A castor seat on our table base is a tongue of 4 mm sheet folded under a beam, and it needs tying to the beam above. Four per table, 800 a year.

Look along the beam. Datum: floor level at the table's centreline, y outward. The seat's upper face is at 159 mm and is flat from y = 271 to 321. The beam's top has its underside at 221 mm, flat from y = 207 to 307. The flange between them has its inner face running from y = 310 at the top to y = 327 at the seat. The inside bend radii are 4 mm.

The castor's M12 nut sits at y = 290, 20 mm along the beam from your mid-plane, and a ring spanner must go over it. The wheel trails 40 mm in any direction and pushes up with 1,080 N.

With the wheel trailing inward, the push acts about 71 mm from the seat's bend. The bare seat, 95 mm wide and 4 mm thick, would see 1,080 x 71 / 253 = 303 MPa, above S235's yield of 235. So the web joins the seat to the flange and the top as a closed gusset.

It is a flat laser-cut piece of 4 mm S235, MIG welded and powder coated with the base. It is 50 mm long at the seat, 68 mm at the top and 62 mm high, with one edge following the flange's slope. The two corners at the flange are cut off by 7 mm to clear the bend radii.

At 4 mm thick it leaves 18 mm from its face to the nut's axis, enough for a ring spanner.

CAD program (CadQuery, mm):

```python
"""Seat web. Ties a castor's seat to the beam's flange and top.

Drawn flat: x is the brief's y, outward from the table's centreline; y is the height above the floor; z runs along the beam.
"""

from math import radians, tan
import cadquery as cq

BEAM_T = 4
BEAM_W = 100
BEAM_Y = 257
BEAM_Z = 225
BEAM_BEND = 75
SEAT_W = 50
CASTOR_H = 155
SLOPE = radians(BEAM_BEND)

top = BEAM_Y + BEAM_W / 2 + BEAM_T * tan(SLOPE / 2)
low, high = CASTOR_H + BEAM_T, BEAM_Z - BEAM_T
foot = top + (high - low) / tan(SLOPE)
web = (
    cq.Workplane("XY")
    .polyline([(foot - SEAT_W, low), (foot, low), (top, high), (BEAM_Y - 15, high)])
    .close()
    .extrude(BEAM_T)
    .edges("|Z")
    .filter(lambda e: e.Center().x > BEAM_Y + BEAM_W / 2)
    .chamfer(7)
)

result = web
```
